- Frame of a robot tool changer: ties lock, drive and air lines to the wrist; 400 a year.
- Millimetres, from mounting face (z) and main axis; x forward.
- Adapter: four M5 screws on a 62 square; 7 mm centring bushes.
- Cup: 65.2 skirt, seated at z 32.45; M4 screws at radius 24, ±45° and ±148°; 5 mm pins at radius 28.7, 58° and 226°. Cam ring turns above z 41.
- Air, 7 bar, 3 bore: six 10 mm cartridges at z 25, in pairs 14 apart, front and sides; outlets into the cup 22.5 out.
- Drive: 42.6 wide, x -66 to -26, seated from below at z 24; circuit board on the rear wall.
- Covers: lid at z 38.45, tray below, shroud; IP54. 4.9 mm lead from the front.
- 30 mm passage. 1,500 N pull, 80 Nm bending, 120 Nm twist. Whole changer under 900 g.

Weight settles the material. The body holds roughly 120 cm³ of metal: about 320 g in aluminium, but over 900 g in steel, and 900 g is the limit for everything. It is milled from 6061 and anodised, with the fits masked.

The cup sits in a 65.4 mm pocket, 8.55 mm deep, over M4 threads 11.5 mm deep. Its two pins stand 57 mm apart, so 120 Nm puts 120 / 0.057 = 2,100 N on each; their press seats are 14 mm deep to spread that in the soft metal.

Each air line is two straight drillings: a 4.5 mm one from the side and a 3.5 mm riser from the cup's seat. The side drilling stops 3 mm short of the passage, which is 36 mm wide.

The drive stands behind the passage, which keeps the middle free. Its compartment opens upwards and downwards, so a cutter reaches all of it; the main pocket corners have radii of 3.5 and 4 mm. Above the tray's rebate, walls are at least 3.5 mm at the sides and 3 mm at the rear.

The part in CadQuery (millimetres):

```python
"""Body."""

from math import asin, cos, degrees, radians, sin, sqrt, tan
import cadquery as cq

FACE_Z = 49.45  # coupling face
DECK_Z = FACE_Z - 11  # seam under the lid and the shroud's collar


def polar(radius, angle, centre=(0, 0)):
    return centre[0] + radius * cos(radians(angle)), centre[1] + radius * sin(radians(angle))


def both_sides(*points):
    return [(x, side * y) for x, y in points for side in (-1, 1)]


FOOT, FOOT_H, FOOT_R = 75, 8, 9
TOWER_R, BLEND_R, BORE = 39, 6.5, 36
BOX_END, BOX_W, BOX_R = -78, 50, 10  # drive compartment
MOUNT_PITCH, MOUNT_HOLE = 62, 5.3
MOUNTS = both_sides((MOUNT_PITCH / 2, MOUNT_PITCH / 2), (-MOUNT_PITCH / 2, MOUNT_PITCH / 2))
BUSH_D = 7
BUSH_SEAT = 1.7
GROOVE_W, GROOVE_H, GROOVE_Y, GROOVE_FROM = 6, 6.5, 9.5, 12
RELIEF_AT, RELIEF_R, RELIEF_H, RELIEF_X = (4, -4), 25, 11, -19  # leads the cable round the bore
WELL_END, WELL_W, WELL_R = -75, 31, 3.5  # room for board and gear bridge
BAY_END, BAY_FRONT, BAY_W, BAY_R = -66.2, -26, 43, 4  # motor bay
LIP, REBATE_H, REBATE_FRONT = 1.2, 3.85, -18.2  # rebate for the tray's gasket
PIN_FIT = 0.02
PITCHES = {2.5: 0.45, 3: 0.5, 4: 0.7, 5: 0.8, 6: 0.5, 8: 1}
M25_DEPTH, M3_DEPTH, M4_DEPTH, TAB_DEPTH = 6, 7, 11.5, 6.8  # blind tapped holes
M25_CLEAR = 2.9
SUNK_HEAD = 5.6
CUP_BORE = 56
CUP_DEPTH = 12
CUP_FLOOR = 5
TRACK_D = 65.2
POCKET_D, BALL_ROOM_D, BALL_ROOM_H = TRACK_D + 0.2, 8, 1.8
FLOOR_Z = FACE_Z - CUP_DEPTH
SEAT_Z = FLOOR_Z - CUP_FLOOR
CUP_SCREWS = both_sides(polar(24, 45), polar(24, 148))
DOWELS = [polar(28.7, 58), polar(28.7, 226)]  # one round, one diamond
DOWEL_D = 5
DOWEL_SEAT = 14
BALL_D = 8
BALL_ANGLES = (0, 120, 240)
BALL_Z = FACE_Z - CUP_DEPTH / 2
BALL_OPEN = (CUP_BORE + BALL_D) / 2
BALLS = [polar(BALL_OPEN, a) for a in BALL_ANGLES]
PORT_SIDES, PORT_PITCH, PORT_Z = (-90, 0, 90), 14, 25
PORTS = [
    cq.Location((0, 0, 0), (0, 0, 1), a) * cq.Location((FOOT / 2, s * PORT_PITCH / 2, PORT_Z), (0, 1, 0), 90)
    for a in PORT_SIDES
    for s in (-1, 1)
]
PORT_D, PORT_DEPTH, PORT_MOUTH, SPOT_D, SPOT_H = 10, 11.3, 10.6, 11.5, 1  # seats 10 H8 for press-in cartridges, which seal in the bore
RISER_AT, RISER_D, CROSS_D, CROSS_DEPTH = 22.5, 3.5, 4.5, 17  # drillings
RISERS = [polar(s * PORT_PITCH / 2, a + 90, polar(RISER_AT, a)) for a in PORT_SIDES for s in (-1, 1)]
GLAND_D = 7.2
GLAND_H = 1.15
MODULE = 0.4
PINION_TEETH = 12
WHEEL_TEETH = 54
CRANK_TEETH = 66
STAGE, LAST_STAGE = MODULE * (PINION_TEETH + WHEEL_TEETH) / 2, MODULE * (PINION_TEETH + CRANK_TEETH) / 2
SPREAD = degrees(asin(STAGE / 2 / LAST_STAGE))
CRANK_AT = (-52, 0)
FIRST_AT = polar(LAST_STAGE, -SPREAD, CRANK_AT)
MOTOR_Z = 20
PLATE_T = 4
PLATE_Z = MOTOR_Z + PLATE_T
PLATE_SCREWS = both_sides((-30, 18.5), (-60, 18.5))
RING_R = 38.2
RING_T = 4.8
RING_PLAY = 0.05
RING_Z = BALL_Z - RING_T / 2
TOWER_Z = RING_Z - RING_PLAY
WIPER_W = 47
PAD_R = 42
TAB_Y = 27.5
TAB_SCREW_X = -38
TAB_SCREW_Z = 32.5
TAB_SCREWS = [cq.Location((TAB_SCREW_X, s * TAB_Y, TAB_SCREW_Z), (1, 0, 0), -90 * s) for s in (-1, 1)]
LID_SCREWS = both_sides((-72, 18.5), (-42, 21))
COVER_SCREWS = LID_SCREWS[:2] + both_sides((-22.3, 9.5))
BOARD_Z = 5.5
BOARD_HOLES = [(-9.5, 15), (9.5, 28)]
BOARD_SCREWS = [cq.Location((BOX_END, y, BOARD_Z + z), (0, 1, 0), -90) for y, z in BOARD_HOLES]
GROMMET_AT, GROMMET_W, GROMMET_T, GROMMET_H, CHANNEL_W, CHANNEL_L = (-22.5, -17), 9, 3.5, 8, 5.4, 16
GRIP_AT = (33, -GROOVE_Y)
GROMMET_Z = REBATE_H + GROMMET_H / 2


def span(x0, x1, width, radius, z0, z1):
    """A block from x0 to x1 with rounded upright edges."""
    return (
        cq.Workplane("XY", origin=((x0 + x1) / 2, 0, z0))
        .rect(x1 - x0, width)
        .extrude(z1 - z0)
        .edges("|Z")
        .fillet(radius)
    )


def level(points, z):
    return [cq.Location((x, y, z)) for x, y in points]


def from_below(points, z):
    return [cq.Location((x, y, z), (1, 0, 0), 180) for x, y in points]


def turned(places, *profile):
    """Tools turned from a profile of (radius, height), one at each place."""
    tool = cq.Workplane("XZ").polyline([(0, 0), *profile]).close().revolve(360, (0, 0), (0, 1)).val()
    return cq.Workplane("XY").newObject([tool.moved(place) for place in places])


def drilled(places, diameter, depth):
    return turned(places, (diameter / 2, 0), (diameter / 2, -depth), (0, -depth))


def pointed(places, diameter, depth):
    radius = diameter / 2
    return turned(places, (radius, 0), (radius, -depth), (0, -depth - radius * tan(radians(20))))


def tapped(places, size, depth):
    core = (size - PITCHES[size]) / 2
    core_depth = depth + 3 * PITCHES[size]
    return turned(
        places,
        (size / 2, 0),
        (size / 2, -depth),
        (core, -depth),
        (core, -core_depth),
        (0, -core_depth - core * tan(radians(20))),
    )


def bevelled(places, mouth, angle=90):
    """A lead-in at the mouths of holes."""
    depth = 1 / tan(radians(angle / 2))
    return turned(places, (mouth / 2, 0), (mouth / 2 - 1, -depth), (0, -depth))


def countersunk(places, depth, head=SUNK_HEAD):
    """Seats for countersunk M2.5 screws, whose heads lie at the places."""
    return turned(
        places,
        (head / 2, 0),
        (M25_CLEAR / 2, -(head - M25_CLEAR) / 2),
        (M25_CLEAR / 2, -depth),
        (0, -depth),
    )


def drive_box(z0, z1, inset=0, front=0):
    end = BOX_END + inset
    return (
        cq.Workplane("XY", origin=((end + front) / 2, 0, z0))
        .rect(front - end, BOX_W - 2 * inset)
        .extrude(z1 - z0)
        .edges("|Z and <X")
        .fillet(BOX_R - inset)
        .edges("|Z and >X")
        .fillet(WELL_R)
    )


def foot(height):
    """The square foot and the drive compartment, blended where they meet."""
    half, corner, side = FOOT / 2, FOOT / 2 - FOOT_R, BOX_W / 2
    # the blend touches the side of the compartment and the rounded corner of the foot
    blend_y = side + BLEND_R
    blend_x = -corner - sqrt((FOOT_R + BLEND_R) ** 2 - (blend_y - corner) ** 2)
    share = FOOT_R / (FOOT_R + BLEND_R)
    touch_x = -corner + share * (blend_x + corner)
    touch_y = corner + share * (blend_y - corner)
    return (
        cq.Workplane("XY")
        .moveTo(BOX_END, side - BOX_R)
        .lineTo(BOX_END, BOX_R - side)
        .tangentArcPoint((BOX_END + BOX_R, -side), relative=False)
        .lineTo(blend_x, -side)
        .tangentArcPoint((touch_x, -touch_y), relative=False)
        .tangentArcPoint((-corner, -half), relative=False)
        .lineTo(corner, -half)
        .tangentArcPoint((half, -corner), relative=False)
        .lineTo(half, corner)
        .tangentArcPoint((corner, half), relative=False)
        .lineTo(-corner, half)
        .tangentArcPoint((touch_x, touch_y), relative=False)
        .tangentArcPoint((blend_x, side), relative=False)
        .lineTo(BOX_END + BOX_R, side)
        .tangentArcPoint((BOX_END, side - BOX_R), relative=False)
        .close()
        .extrude(height)
    )


def tower():
    return (
        cq.Workplane("XY", origin=(0, 0, FOOT_H))
        .circle(TOWER_R)
        .extrude(DECK_Z - FOOT_H)
        .union(drive_box(FOOT_H, DECK_Z))
        .edges("|Z")
        .edges(cq.selectors.BoxSelector((-TOWER_R, -TOWER_R, 0), (0, TOWER_R, DECK_Z)))
        .fillet(BLEND_R)
    )


def relief():
    x, y = RELIEF_AT
    half = sqrt(RELIEF_R**2 - (RELIEF_X - x) ** 2)
    return (
        cq.Workplane("XY")
        .moveTo(RELIEF_X, y - half)
        .threePointArc((x + RELIEF_R, y), (RELIEF_X, y + half))
        .close()
        .extrude(RELIEF_H)
        .edges("|Z and <X")
        .fillet(WELL_R)
    )


def grommet_seat(centre, height):
    return cq.Workplane("XY").center(*centre).slot2D(GROMMET_W, GROMMET_T, 90).extrude(height)


def pad_seat():
    """Under the lid the tower is cut back flush with the ring, so that the lid's felt pads lie on both."""
    reach = degrees(asin(WIPER_W / 2 / RING_R))
    outer = 2 * PAD_R - RING_R
    start = polar(RING_R, 180 - reach)
    return (
        cq.Workplane("XY", origin=(0, 0, DECK_Z))
        .moveTo(*start)
        .threePointArc((-RING_R, 0), polar(RING_R, 180 + reach))
        .tangentArcPoint(polar(outer, 180 + reach), relative=False)
        .tangentArcPoint(polar(outer, 180 - reach), relative=False)
        .tangentArcPoint(start, relative=False)
        .close()
        .extrude(TOWER_Z - DECK_Z)
    )


def tower_top():
    return (
        cq.Workplane("XY", origin=(0, 0, DECK_Z))
        .circle(TOWER_R)
        .extrude(TOWER_Z - DECK_Z)
        .cut(pad_seat())
    )


body = (
    tower()
    .intersect(foot(DECK_Z))
    .union(tower_top())  # closes the shroud's collar over the flats
    .union(foot(FOOT_H))
)

body = (
    body.cut(cq.Workplane("XY").circle(BORE / 2).extrude(TOWER_Z))
    .cut(drilled(level([(0, 0)], TOWER_Z), POCKET_D, TOWER_Z - SEAT_Z))
    .cut(drilled(level(BALLS, TOWER_Z), BALL_ROOM_D, BALL_ROOM_H))
)

wheel_room = MODULE * WHEEL_TEETH + 1.5
well = span(WELL_END, FIRST_AT[0], WELL_W, WELL_R, PLATE_Z, TOWER_Z).union(
    cq.Workplane("XY", origin=(FIRST_AT[0], 0, PLATE_Z))
    .slot2D(STAGE + wheel_room, wheel_room, 90)
    .extrude(TOWER_Z - PLATE_Z)
)
bay = span(BAY_END, BAY_FRONT, BAY_W, BAY_R, 0, PLATE_Z).union(
    span(WELL_END, CRANK_AT[0], WELL_W, WELL_R, 0, PLATE_Z)
)
channel = (
    cq.Workplane("XY")
    .center(*GROMMET_AT)
    .rect(CHANNEL_L, CHANNEL_W)
    .extrude(GROMMET_Z + CHANNEL_W / 2)
)
body = (
    body.cut(well)
    .cut(bay)
    .cut(drive_box(0, REBATE_H, LIP, REBATE_FRONT))
    .cut(relief())
    .cut(grommet_seat(GROMMET_AT, REBATE_H + GROMMET_H))
    .cut(grommet_seat(GRIP_AT, GROMMET_H))
    .cut(channel)
)

grooves = (
    cq.Workplane("YZ", origin=(GROOVE_FROM, 0, 0))
    .pushPoints([(-GROOVE_Y, 0), (GROOVE_Y, 0)])
    .slot2D(2 * GROOVE_H, GROOVE_W, 90)
    .extrude(FOOT / 2)
)
for side in PORT_SIDES:
    body = body.cut(grooves.rotate((0, 0, 0), (0, 0, 1), side))

body = (
    body.cut(drilled(level(MOUNTS, FOOT_H), MOUNT_HOLE, FOOT_H))
    .cut(drilled(from_below(MOUNTS, 0), BUSH_D, BUSH_SEAT))
    .cut(drilled(PORTS, SPOT_D, SPOT_H))
    .cut(pointed(PORTS, PORT_D, PORT_DEPTH))
    .cut(bevelled([port * cq.Location((0, 0, -SPOT_H)) for port in PORTS], PORT_MOUTH, 60))
    .cut(drilled(PORTS, CROSS_D, CROSS_DEPTH))
    .cut(drilled(level(RISERS, SEAT_Z), RISER_D, SEAT_Z - PORT_Z))
    .cut(drilled(level(RISERS, SEAT_Z), GLAND_D, GLAND_H))
    .cut(tapped(level(CUP_SCREWS, SEAT_Z), 4, M4_DEPTH))
    .cut(drilled(level(DOWELS, SEAT_Z), DOWEL_D - PIN_FIT, DOWEL_SEAT))
    .cut(tapped(level(LID_SCREWS, DECK_Z), 3, M3_DEPTH))
    .cut(tapped(from_below(PLATE_SCREWS, PLATE_Z), 3, M3_DEPTH))
    .cut(tapped(from_below(COVER_SCREWS, REBATE_H), 2.5, M25_DEPTH))
    .cut(tapped(TAB_SCREWS, 2.5, TAB_DEPTH))
    .cut(countersunk(BOARD_SCREWS, WELL_END - BOX_END))
)

result = body
```
